A withdrawable 12 kV breaker rolls into its cubicle on four of these, over two steel rails. Distances run outward from the outer face of the truck's side wall.

- Rail: the tread is 36 mm in diameter. A flange on the truck's side guides it; the floor lies 4 mm below the rail's top.
- Axle: fixed, 20 mm in diameter. Its 27 mm head lies from 21.3 to 25 mm and holds the wheel on.
- Bearing: a plain bush, 23 mm outside, is pressed in and lies from 0.7 to 20.7 mm.
- Room: the cubicle's side face is 29 mm away.
- Load: the breaker weighs up to 150 kg, and on uneven rails two wheels may carry it: 150 x 9.81 / 2 = 736 N each.
- Use: indoors, 3,200 wheels a year.

The wheel has to run true on a 36 mm tread, turn on a 23 mm bush and stay within 29 mm of the truck. It is turned from C45 and zinc plated. Bore and tread are cut in one chucking, so they are concentric.

The hub is 20.7 mm long and sits between side wall and axle head with 0.3 mm on each side, so it turns freely when the axle is tight. The load is light for the bush: 736 N / (20 x 20 mm²) = 1.8 MPa.

The rim runs on past the hub to 28 mm, round the axle's head. That makes the tread 20 mm wide; if it ended with the hub it would have 13 mm. The recess is 28 mm in diameter, which clears the head by 0.5 mm all round and leaves a 4 mm rim.

The flange is 42 mm in diameter, so it reaches (42 - 36) / 2 = 3 mm down beside the rail and clears the floor by 1 mm. At 44 mm it would reach 4 mm below the rail's top and touch the floor, with no clearance. It would scrub there, and any bump in the floor would lift the tread off the rail. Its flank slopes down to the tread over 2 mm.

The model, in CadQuery:

```python
"""Wheel."""

import cadquery as cq

LEAD = 0.5  # chamfer on the ends of shafts and the mouths of bores
TRUCK_HALF = 298
BEAM_HALF = 326
WHEEL_D, WHEEL_FLANGE_D = 36, 42  # the flange clears the floor by 1
WHEEL_BUSH_D = 23

bore, tread, flange, width = WHEEL_BUSH_D / 2, WHEEL_D / 2, WHEEL_FLANGE_D / 2, BEAM_HALF - TRUCK_HALF

wheel = (
    cq.Workplane("XZ")
    .polyline(
        [
            (bore, 0.3 + LEAD),
            (bore + LEAD, 0.3),
            (flange, 0.3),
            (flange, 5),
            (tread, 7),
            (tread, width - 1),
            (tread - 1, width),
            (14, width),
            (14, 21),
            (bore, 21),
        ]
    )
    .close()
    .revolve(360, (0, 0, 0), (0, 1, 0))
)

# round the outer corner of the flange
wheel = wheel.edges(cq.selectors.RadiusNthSelector(-1)).edges(">Z").fillet(1)

result = wheel
```
